First driver in a servo's gear train. Heights are from the motor's front face.

- Sits on a knurled 1.0 mm steel shaft that ends at 2.8 mm, and must not slip or creep off.
- Drives a plastic wheel: 37 teeth, module 0.3, 25° pressure angle, profile shift −1.17, tip 11.02 mm, root 9.76 mm. The wheel lies from 1.2 to 2.0 mm, at 6.4 mm centres, and turns 5.29 times slower. Backlash 0.05 mm.
- The motor's nose ends at 0.7 mm; a 4 mm hole surrounds the shaft up to 1.0 mm. Another wheel passes over at 3.8 mm.
- 2.6 mN·m stalled, 17,000 rpm free, greased.
- 100,000 a year.

A ratio of 5.29 to 37 teeth means 7 teeth. So few would be undercut, so the profile is shifted out by 0.55, which gives a 1.68 mm root. The teeth would then come to a point at 2.95 mm, short of their full 3.03 mm, so the tip is cut back to 2.9 mm.

The bore is 0.95 mm, pressed onto the 1.0 mm knurled shaft. Only 0.37 mm of metal is left under the teeth, and it stays stretched for life. Plastic would creep there; brass holds, and it cuts freely. The wheel is just 0.8 mm wide, but the pinion is 1.8 mm long, from 1.0 to 2.8 mm, to give the press fit its length.

The teeth run through from end to end, so the hob passes freely over a turned and drilled blank. Tumbling takes off the burrs.

The part in FreeCAD (millimetres):

```python
"""Motor pinion. Its lower end is at z = 0, which is 1.0 mm above the motor's front face."""

import FreeCAD as App
import Part
from FreeCAD import Vector
from math import acos, cos, degrees, pi, radians, sin, tan

MODULE = 0.3
BACKLASH = 0.05
COUNT = 7
SHIFT = 0.55
TIP_D = 2.9
ROOT_D = 1.68
PRESSURE_ANGLE = 25
PINION_H = 1.8
PINION_BORE = 0.95


def polar(radius, angle):
    return Vector(radius * cos(radians(angle)), radius * sin(radians(angle)), 0)


def spline(points):
    curve = Part.BSplineCurve()
    curve.interpolate(points)
    return curve.toShape()


def gear_outline(turn):
    """Involute teeth with fully round roots; the first tooth points along turn."""
    alpha, pitch_r, step = radians(PRESSURE_ANGLE), MODULE * COUNT / 2, 360 / COUNT
    base_r, tip_r, root_r = pitch_r * cos(alpha), TIP_D / 2, ROOT_D / 2
    thickness = MODULE * (pi / 2 + 2 * SHIFT * tan(alpha)) - BACKLASH / 2
    start_r = max(root_r + 0.42 * MODULE, base_r)

    def half_angle(r):
        pressure = acos(min(base_r / r, 1))
        return degrees(thickness / (2 * pitch_r) + tan(alpha) - alpha - tan(pressure) + pressure)

    flank = [start_r + (tip_r - start_r) * (k / 5) ** 1.5 for k in range(6)]
    edges = []
    for k in range(COUNT):
        middle = turn + k * step
        rising = [polar(r, middle - half_angle(r)) for r in flank]
        falling = [polar(r, middle + half_angle(r)) for r in reversed(flank)]
        next_root = polar(start_r, middle + step - half_angle(start_r))
        edges += [
            spline(rising),
            Part.Arc(rising[-1], polar(tip_r, middle), falling[0]).toShape(),
            spline(falling),
            Part.Arc(falling[-1], polar(root_r, middle + step / 2), next_root).toShape(),
        ]
    return Part.Face(Part.Wire(edges))


pinion = gear_outline(0).extrude(Vector(0, 0, PINION_H))
pinion = pinion.cut(Part.makeCylinder(PINION_BORE / 2, PINION_H))

result = pinion
Part.show(result)
```
